- Supplied in the box to tighten a grab pole's jack nut; used at installation and for a monthly check.
- Nut: hexagon, 44 mm across flats, 13 mm high, about 9 mm of it with full flats. It sits in the middle of a standing column, with tubes above and below.
- The right thrust needs 17 N m. More than 35 N m would bend the pole's ceiling frame.
- Hand: 120 N is a firm pull, 200 N a hard one, centred about 40 mm from the handle's end.
- It must be cheap, and must not rust in a drawer.
- 30,000 a year.

The tool should make the right torque easy and a harmful one hard. With the hand 140 mm from the nut's axis, 120 N gives 17 N m and 200 N gives 28 N m, safely under 35. So the handle ends 180 mm from the axis.

A ring cannot pass over the column, so the jaws are open. They are 44.6 mm apart, for 0.6 mm of play, and reach 20 mm past the axis, beyond the flats' corners at 12.7 mm. The throat is a shallow V that takes the hexagon's corner.

At 28 N m each jaw is pushed with about 28,000 / 25.4 = 1,100 N. Some 26 mm further back it is 18 mm wide, and sees about 130 MPa.

It is blanked in one stroke from 4 mm S355, then tumbled and zinc plated. The head is 88 mm wide before its corners are rounded, and runs into a 25 mm handle through 28 mm radii.

CAD program (CadQuery, mm):

```python
"""Wrench."""

import math
import cadquery as cq

NUT_AF = 44
WRENCH_L, WRENCH_W, WRENCH_T = 180, 25, 4  # its length counts from the nut's axis
WRENCH_HEAD, WRENCH_NECK = 88, 55
JAW_L, JAW_TIP, JAW_PLAY = 20, 10, 0.6
JAW_R, HEAD_R = 4, 28


def wrench_outline():
    """Corners and their radii round the wrench, from the throat of its jaws; the handle runs toward +y."""
    jaw = (NUT_AF + JAW_PLAY) / 2
    throat = jaw / math.cos(math.radians(30))
    half = [(jaw, throat / 2, JAW_R), (jaw, -JAW_L, JAW_R), (jaw + JAW_TIP, -JAW_L, JAW_R), (WRENCH_HEAD / 2, throat, HEAD_R),
            (WRENCH_W / 2, WRENCH_NECK, HEAD_R), (WRENCH_W / 2, WRENCH_L, WRENCH_W / 2 - 1)]
    return [(0, throat, JAW_R), *half, *[(-x, y, r) for x, y, r in reversed(half)]]


corners = wrench_outline()
wrench = cq.Workplane("XY").polyline([(x, y) for x, y, _ in corners]).close().extrude(WRENCH_T)
for x, y, r in corners:
    wrench = wrench.edges(cq.selectors.NearestToPointSelector((x, y, WRENCH_T / 2))).fillet(r)

result = wrench
```
